A 1.1 kg welding torch has to be carried on a robot's collision sensor so that its wire tip lies within 15 mm of the sensor's axis, and a changed torch must return to the same place. The sensor's face has a 12 mm spigot 3 mm long, four M5 threads on a 26 mm circle at 45° and a 4 mm dowel 16 mm below centre, standing 6 mm proud. The torch has a 38 mm shank, free for 50 mm behind a 48 mm collar with a 4 mm notch 23 mm from its axis; its bent neck brings the tip 103 mm down from the shank's axis, and its 28 mm hose leaves rearward over a motor housing 94 mm above the sensor's axis, and swings past the housing's upper corners, 98 mm from that axis, as the sensor turns. Yearly need: 1,000.

The hose decides how high the torch sits. At 103 mm the tip would lie exactly on the sensor's axis, but the hose's underside, at 89 mm, would foul the motor housing. I set the shank at 114 mm: the hose clears the housing's top by 6 mm, but its corners by only 2 mm as the sensor turns, and the tip is 11 mm off.

The holder is a 26 mm thick plate of 6061-T6, milled from a block. It is 42 mm wide at the sensor and 54 mm round the torch, which leaves 8 mm beside the 38 mm seat. A 2 mm slit opens the seat at the top, and an M6 screw across it clamps the shank. Its head is sunk into the side.

The torch's collar stops against the front face, and a 4 mm pin there enters the notch, so depth and angle repeat. Four M5 screws with sunk heads hold the plate to the sensor, located by a 12 mm pilot and the dowel.

The part in OpenSCAD (millimetres):

```openscad
// Torch holder.

$fn = 96;

PITCH_M6 = 1;
CLEAR_M5 = 5.5;
CLEAR_M6 = 6.6;
HOLDER_THICK = 26;
HOLDER_PCD = 26;
TORCH_Z = 114;
TORCH_D = 38;
TORCH_PIN_R = 23;
SENSOR_PINS = [[0, 24], [0, 16]];  // in its foot and its head
HOLDER = [  // x, z, corner radius
    [-21, -21, 12], [21, -21, 12],
    [21, TORCH_Z - 42, 12], [27, TORCH_Z - 24, 12],
    [27, TORCH_Z + 36, 5], [-27, TORCH_Z + 36, 5],
    [-27, TORCH_Z - 24, 12], [-21, TORCH_Z - 42, 12]
];
HOLDER_PINCH = [HOLDER_THICK / 2, TORCH_Z + 27];  // y, z
HOLDER_SLIT = 2;
eps = 0.01;

function unit(v) = v / norm(v);
function xy(p) = [p[0], p[1]];

// The points of an outline with corners [u, v, radius].
function rounded(corners) = [
    for (k = [0 : len(corners) - 1])
        let (
            n = len(corners),
            here = xy(corners[k]),
            r = corners[k][2],
            back = unit(xy(corners[(k + n - 1) % n]) - here),
            on = unit(xy(corners[(k + 1) % n]) - here),
            half = acos(back * on) / 2,
            centre = here + unit(back + on) * r / sin(half),
            start = here + back * r / tan(half) - centre,
            a = atan2(start[1], start[0]),
            sweep = sign(cross(on, back)) * (180 - 2 * half),
            steps = ceil($fn * abs(sweep) / 360)
        )
        for (i = [0 : steps])
            centre + r * [cos(a + sweep * i / steps), sin(a + sweep * i / steps)]
];

// Places on the faces, with z pointing out of the part.
module front(x, z) translate([x, 0, z]) rotate([90, 0, 0]) children();
module rear(x, z) translate([x, HOLDER_THICK, z]) rotate([-90, 0, 0]) children();
module right(x, at) translate([x, at[0], at[1]]) rotate([0, 90, 0]) children();

module ring(pcd, count, start = 0)
    for (k = [0 : count - 1])
        let (a = start + 360 * k / count)
            translate([pcd / 2 * cos(a), 0, pcd / 2 * sin(a)]) children();

// The cutters go down from z = 0.
module sunk(d, depth)
    translate([0, 0, -depth]) cylinder(d = d, h = depth + eps);

// A seat with a lead-in chamfer
module bore(d, depth, lead)
    rotate_extrude()
        polygon([[0, -depth], [d / 2, -depth], [d / 2, -lead],
                 [d / 2 + lead, 0], [d / 2 + lead, eps], [0, eps]]);

module drilled(d, depth)
    rotate_extrude()
        polygon([[0, -depth - tan(20) * d / 2], [d / 2, -depth], [d / 2, eps], [0, eps]]);

module reamed(d, depth) {
    drilled(d - 0.2, depth + 1);
    sunk(d, depth);
}

module tapped(d, pitch, depth) {
    drilled(d - pitch, depth + 2 * pitch);
    sunk(d, depth);
}

module holder()
    difference() {
        translate([0, HOLDER_THICK, 0]) rotate([90, 0, 0])
            linear_extrude(HOLDER_THICK) polygon(rounded(HOLDER));

        // torch seat
        front(0, TORCH_Z) bore(TORCH_D, HOLDER_THICK + 0.5, 0.8);
        // pilot
        front(0, 0) bore(12, 4, 0.5);
        // to the sensor
        ring(HOLDER_PCD, 4, 45) front(0, 0) drilled(CLEAR_M5, HOLDER_THICK - 4);
        // dowel to the sensor
        front(0, -SENSOR_PINS[1][1]) reamed(4, 7);

        // screw heads
        ring(HOLDER_PCD, 4, 45) rear(0, 0) sunk(10, 9);
        // pin that clocks the torch
        rear(0, TORCH_Z - TORCH_PIN_R) reamed(4, 6);

        // head of the clamp screw
        right(27, HOLDER_PINCH) sunk(11, 8);
        // clamp screw
        right(19, HOLDER_PINCH) drilled(CLEAR_M6, 19);
        // clamp thread
        right(0, HOLDER_PINCH) tapped(6, PITCH_M6, 18);

        // slit
        translate([-HOLDER_SLIT / 2, -eps, TORCH_Z])
            cube([HOLDER_SLIT, HOLDER_THICK + 2 * eps, 40]);
    }

holder();
```
